This plate closes the arm's end of a mower's axle frame, front and rear alike, 40 a year, and passes the axle's loads to the lift arm: 121 N m of twist when the far wheel carries 245 N, and 114 N m about the vertical in a spot turn, which a level brace on the inner face shares. Measured from the wheel axis (toward the deck, up), cross tubes of 25, 22 and 18 mm butt the inner face at (56, 11), (58, -15) and (77, 62); a 42 mm motor with a 25 mm pilot and four M4 threads on 35 mm sits inside at (91.7, -1.6); and a gearcase lies flat outside, with a 36 mm boss on the wheel axis, a 25 mm spigot opposite the motor and M5 threads at 17 mm along and 26 mm either side of a line dipping 1° to the motor, and 37.5 mm along it. The front arm's 12 mm leg meets the outer face from 134 to 150 mm along and -26 to 10 mm up, while the rear arm's plate laps the inner face with an M8 bolt at (139, -9).

The plate is bent and twisted at once and must be welded, so it is 8 mm S355, laser-cut.

- **Tail:** 47 mm high and ending 156 mm from the axle. It holds the whole foot of the front leg and takes the rear bolt in an 8.5 mm hole, so one shape serves both axles. On the front axle that hole is unused, and it reaches 1.1 mm out from under the leg, just where the weld runs, so nearly 6 mm of that weld would cross an open hole. The front plate's hole is therefore filled with weld against a copper bar, and ground flush outside, before the leg goes on.
- **Neck:** the motor hole weakens the plate just where the load passes. A 32 mm blend between the tail and the post to the upper tube keeps about 12.5 mm of metal over the hole.
- **Centring:** one 25 mm hole, reamed after welding, takes the motor's pilot from inside and the gearcase's spigot from outside, so the two stay in line.
- **Axle boss:** it sits in an open fork with 0.15 mm clearance, because the reamed hole does the centring. The fork only limits the case's swing about that hole, and the screws, with 0.25 mm of play in their 5.5 mm holes, clamp it.
- **Motor screws:** countersunk in the outer face, since the gearcase lies flat over them.

The model, in CadQuery:

```python
"""End plate. At the arm's end of an axle frame; its outer face is the lower one."""

import math
import cadquery as cq

PLATE_T = 8
RAIL_AT = (77, 62)
BOLT_AT = (139, -9)
TAIL_END, TAIL_TOP, TAIL_FOOT, TAIL_BLEND = 156, 14, -33, 32  # the blend into the rail's post widens the neck over the motor's hole
MODULE = 1
AXLE_TEETH = 44
IDLER_TEETH = 31
PINION_TEETH = 15
PINION_SHIFT = 0.2
IDLER_XS = [MODULE * (AXLE_TEETH + k * IDLER_TEETH) / 2 for k in (1, 3)]
MOTOR_X = IDLER_XS[-1] + MODULE * ((IDLER_TEETH + PINION_TEETH) / 2 + PINION_SHIFT)
GEAR_LINE = -1
BOSS_D = 36
CASE_LUGS = [(17, -26), (17, 26)]
DRIVE_SCREWS = [*CASE_LUGS, (IDLER_XS[0], 0)]
MOTOR_PCD = 35
MOTOR_CLOCK = 20
PILOT_D = 25


def polar(r, angle):
    return cq.Vector(r * math.cos(math.radians(angle)), r * math.sin(math.radians(angle)))


def rounded(corners):
    """A closed outline through corners (x, y) or (x, y, radius)."""
    points = [cq.Vector(c[0], c[1]) for c in corners]
    outline = cq.Workplane("XY")
    for k, (p, corner) in enumerate(zip(points, corners)):
        r = corner[2] if len(corner) > 2 else 0
        a, b = (points[k - 1] - p).normalized(), (points[(k + 1) % len(points)] - p).normalized()
        half = a.getAngle(b) / 2
        start = p + a * (r / math.tan(half))
        outline = outline.lineTo(start.x, start.y) if k else outline.moveTo(start.x, start.y)
        if r:
            middle = p + (a + b).normalized() * (r / math.sin(half) - r)
            end = p + b * (r / math.tan(half))
            outline = outline.threePointArc((middle.x, middle.y), (end.x, end.y))
    return outline.close()


def motor_screws():
    """Where a wheel motor's four screws lie on the end plate."""
    return [(polar(MOTOR_X, GEAR_LINE) + polar(MOTOR_PCD / 2, MOTOR_CLOCK + 90 * k)).toTuple()[:2] for k in range(4)]


u, v = RAIL_AT
motor = polar(MOTOR_X, GEAR_LINE)
top = cq.Workplane("XY", origin=(0, 0, PLATE_T / 2))
underside = cq.Workplane(cq.Plane((0, 0, -PLATE_T / 2), (1, 0, 0), (0, 0, -1)))  # its y runs along -y

result = (
    rounded([(-13, 19, 2), (-13, 38, 9), (44, 35, 26), (u - 11, v + 13, 10), (u + 13, v + 13, 12), (92, TAIL_TOP, TAIL_BLEND), (TAIL_END, TAIL_TOP, 20), (TAIL_END, TAIL_FOOT, 20),
             (80, TAIL_FOOT, 30), (25, -43, 5), (1, -21, 2), (1, 0), (-5, 12)])
    .extrude(PLATE_T / 2, both=True)
    .copyWorkplane(top)
    .pushPoints([(0, 0)])
    .hole(BOSS_D + 0.3)
    .pushPoints([(motor.x, motor.y)])
    .hole(PILOT_D)
    .pushPoints([BOLT_AT])
    .hole(8.5)  # M8 on the rear axle; on the front one it is filled with weld before the leg goes on
    .transformed(rotate=(0, 0, GEAR_LINE))
    .pushPoints(DRIVE_SCREWS)
    .hole(5.5)
    .copyWorkplane(underside)
    .pushPoints([(x, -y) for x, y in motor_screws()])
    .cskHole(4.5, 9.2, 90)
)
```
